The shaft you're designing takes the handle's torque, up to 23.5 N m, to one of two gears in a reel. Zero is the gear-side face of its ball bearings; plus is toward the handle.

Two 15 mm bore bearings fill 0 to 14, and a plain 15.04 mm bore supports it again from 31 to 41.8. Both gears have 14 mm bores and turn freely on the shaft: the low one from −18.2 to −10.7, with a rim that reaches on to −7.6, the high one from −7.5 to −1. They have to stay in place.

A flat key, 18 × 4.4 × 2.66 mm, crosses the shaft and picks the gear. It slides between −14.2 and −4.6, moved by a rod inside the shaft: 5 mm thick, and 6.5 mm from 33.5 outward. A return spring round the rod, 6.4 mm outside, needs a seat at 17.5. The arm has a 12 mm hexagonal hole from 43.5 to 49.5 and must be held on, against a 1.52 mm washer that fills 42 to 43.5 and has a hexagonal hole too. A latch plate crosses at 55.7. Greased, some salt; 600 a year.

The shaft has to be hollow and slotted, so what is left must be hard. In the slot, 23.5 N m acts on two walls about 9.5 mm apart: 2,470 N on 4.4 × 2.66 mm, some 210 MPa. I use 420 stainless, turned and drilled from both ends, milled, hardened and ground.

The slot is 4.8 mm wide and 12 mm long, a little more than the key's path. The bore is 5.1 mm for the rod and opens to 6.6 mm at 17.5, which makes the spring's seat.

Outside, the gears run on 13.94 mm, between a 17.5 mm collar and a circlip. The collar also rests against the first bearing. The journal is 14.99 mm, thinned to 13 mm between the ball bearings and the plain one, so only the bearing lengths need a fine fit. A 12 mm hexagon drives the arm, and an M10 × 1 thread for its nut ends at 55.5, just short of the latch.

The part in CadQuery (millimetres):

```python
"""Crank shaft.

Z points to the handle. The gear-side face of the ball bearings, the brief's zero, is at z = -1 here.
Names that end in _X are stations along the reel, where that face is at 64.5.
"""

import cadquery as cq

RIGHT_BOSS_X = 65.5
HIGH_GEAR_W = 6.5
LOW_GEAR_W = 7.5
GEAR_BORE = 14
LOW_GEAR_X = 46.3
NEUTRAL = 3.2
DOG_W = 4.9
LOW_DOG_DEPTH = 3.5
HIGH_DOG_DEPTH = 2.9
HIGH_GEAR_X = LOW_GEAR_X + LOW_GEAR_W + NEUTRAL
CRANK_WASHER_T = 1.52
CRANK_BEARING_X = 64.5
CRANK_D = 15
CRANK_WAIST = (13, 80, 94.5)
CRANK_HEX = 12
ARM_X = 108
ARM_T = 6
CRANK_END_X = 44
CRANK_TIP_X = 120
CRANK_STEP_X = 82
ROD_D = 5
ROD_BARREL_D = 6.5
SHIFT_KEY_T = 2.66
SHIFT_OVER = 0.7
SHIFT_KEY_X = LOW_GEAR_X + LOW_GEAR_W - LOW_DOG_DEPTH + SHIFT_OVER
ROD_X = SHIFT_KEY_X + SHIFT_KEY_T
SHIFT_TRAVEL = HIGH_GEAR_X + HIGH_DOG_DEPTH - ROD_X
WASHER_X, HOUSING_X = ARM_X - CRANK_WASHER_T, ARM_X + ARM_T


def turn(*corners, zero=0):
    """Revolves an outline of (diameter, height) corners about Z. Heights count from zero."""
    points = [(d / 2, z - zero) for d, z in corners]
    return cq.Workplane("XZ").polyline(points).close().revolve(360, (0, 0, 0), (0, 1, 0))


def ring(outside, bore, height):
    """A plain ring that stands on z = 0."""
    return cq.Workplane("XY").circle(outside / 2).circle(bore / 2).extrude(height)


def key_slot():
    return (
        cq.Workplane("YZ")
        .center(0, SHIFT_KEY_X + (SHIFT_KEY_T + SHIFT_TRAVEL - SHIFT_OVER) / 2 - RIGHT_BOSS_X)
        .rect(DOG_W - 0.1, SHIFT_KEY_T + SHIFT_TRAVEL + SHIFT_OVER + 2.4)
        .extrude(GEAR_BORE, both=True)
        .edges("|X")
        .fillet(1.7)
    )


collar, seat, journal = HIGH_GEAR_X + HIGH_GEAR_W + 0.1, GEAR_BORE - 0.06, CRANK_D - 0.01
shaft = turn(
    (ROD_D + 0.1, CRANK_END_X),
    (seat - 2 * 0.3, CRANK_END_X),
    (seat, CRANK_END_X + 0.3),
    (seat, collar),
    (17.5, collar),
    (17.5, CRANK_BEARING_X),
    (journal, CRANK_BEARING_X),
    (journal, HOUSING_X - 0.5),
    (8.7, HOUSING_X - 0.5),
    (8.7, HOUSING_X + 1),
    (10, HOUSING_X + 1),  # M10 x 1
    (10, CRANK_TIP_X - 0.6),
    (10 - 2 * 0.6, CRANK_TIP_X),
    (ROD_BARREL_D + 0.1, CRANK_TIP_X),
    (ROD_BARREL_D + 0.1, CRANK_STEP_X),
    (ROD_D + 0.1, CRANK_STEP_X),
    zero=RIGHT_BOSS_X,
)

waist, start, end = CRANK_WAIST
shaft = shaft.cut(ring(CRANK_D, waist, end - start).translate((0, 0, start - RIGHT_BOSS_X)))
shaft = shaft.cut(
    ring(GEAR_BORE, 13.4, 1.1).translate((0, 0, LOW_GEAR_X - 1.2 - RIGHT_BOSS_X))
)  # for a circlip DIN 471

hexagon = (
    cq.Workplane("XY")
    .workplane(offset=WASHER_X - RIGHT_BOSS_X)
    .circle(CRANK_D)
    .polygon(6, CRANK_HEX, circumscribed=True)
    .extrude(HOUSING_X - WASHER_X)
    .rotate((0, 0, 0), (0, 0, 1), 30)
)
shaft = shaft.cut(hexagon).cut(key_slot())

result = shaft
```
